Distances run outward from the inner plate's inboard face, along the pivot axis.

- Joins the two side plates of a drive module and houses the bushes on which it swings ±5°.
- Plates: at 0–8 and 72–80 mm, each with a 55 mm hole. The outer plate goes on first and stays; the inner one must come off.
- Two flanged bushes: 35 mm bore, 39 mm outside, 24 mm body, with a flange 47 × 2 mm. One flange lies at −2 to 0, the other at 62 to 64.
- Beyond the second flange: 0.2 mm of play, a 45 × 3 mm washer, an 8 mm screw head, and a 48 × 4 mm sealing cap flush at 80.
- Moment across the bushes: 630 N m.
- A tie plate passes 32 mm below the axis.
- Outdoors, wet; 120 a year.

Everything here is round and on one axis, so the tube is turned and bored from 6061-T6 bar, then anodised.

Outside, the middle is 60 mm and 64 mm long. Its shoulders hold the plates apart, and it clears the tie plate by 2 mm. The ends differ on purpose: 55.08 mm presses into the outer plate, while 54.96 mm lets the inner plate slide off.

Inside, a 39 mm bore takes both bushes. It is 62 mm long, so the middles of their bodies are 38 mm apart. The moment then loads each with 630 / 0.038 = 16.6 kN, or 20 MPa on 35 × 24 mm, which composite bushes stand.

The last 18 mm opens to 48 mm. Flange, play, washer, screw head and cap add up to 17.2 mm, so the retaining parts stay inside and the outer face is flush.

The model, in build123d:

```python
"""Pivot tube."""

from functools import cache
from build123d import *

LEAD_IN = 0.5
PLATE_T = 8
INNER_OUT, OUTER_OUT = 268, 348  # the two outside faces of the pair of plates
TUBE_D = 60
TUBE_END = 55
TUBE_BORE = 39
TUBE_RECESS = 48
TUBE_BORE_L = 62


def outline(points):
    """A sketch through corners (x, y, radius)."""
    with BuildSketch(mode=Mode.PRIVATE) as sketch:
        turn = sum(a[0] * b[1] - a[1] * b[0] for a, b in zip(points, [*points[1:], points[0]]))
        Polygon(*[p[:2] for p in (points if turn > 0 else points[::-1])], align=None)
        for x, y, *radius in points:
            if radius and radius[0]:
                fillet(sketch.vertices().sort_by_distance((x, y, 0))[0], radius[0])
    return sketch.sketch


def half_section(points):
    """A sketch of (diameter, z) corners, to revolve about z."""
    return Plane.XZ * outline([(d / 2, *rest) for d, *rest in points])


def steps(*rows, inside=False, c=LEAD_IN):
    """Corners of a stepped round, from rows (diameter, from z, to z), with each outside corner chamfered."""
    sign, points = -1 if inside else 1, []
    for k, (d, z0, z1) in enumerate(rows):
        low = k == 0 or sign * (d - rows[k - 1][0]) > 2 * c
        high = k == len(rows) - 1 or sign * (d - rows[k + 1][0]) > 2 * c
        points += [(d - sign * 2 * c, z0), (d, z0 + c)] if low else [(d, z0)]
        points += [(d, z1 - c), (d - sign * 2 * c, z1)] if high else [(d, z1)]
    return points


def turned(outside, inside=None):
    """The half section between a stepped outside and a stepped bore."""
    return half_section(steps(*outside) + (steps(*inside, inside=True)[::-1] if inside else [(0, outside[-1][2]), (0, outside[0][1])]))


@cache
def make_pivot_tube():
    length = OUTER_OUT - INNER_OUT
    with BuildPart() as p:
        revolve(turned([(TUBE_END - 0.04, 0, PLATE_T), (TUBE_D, PLATE_T, length - PLATE_T), (TUBE_END + 0.08, length - PLATE_T, length)], [(TUBE_BORE, 0, TUBE_BORE_L), (TUBE_RECESS, TUBE_BORE_L, length)]), Axis.Z)
    return p.part


result = make_pivot_tube()
```
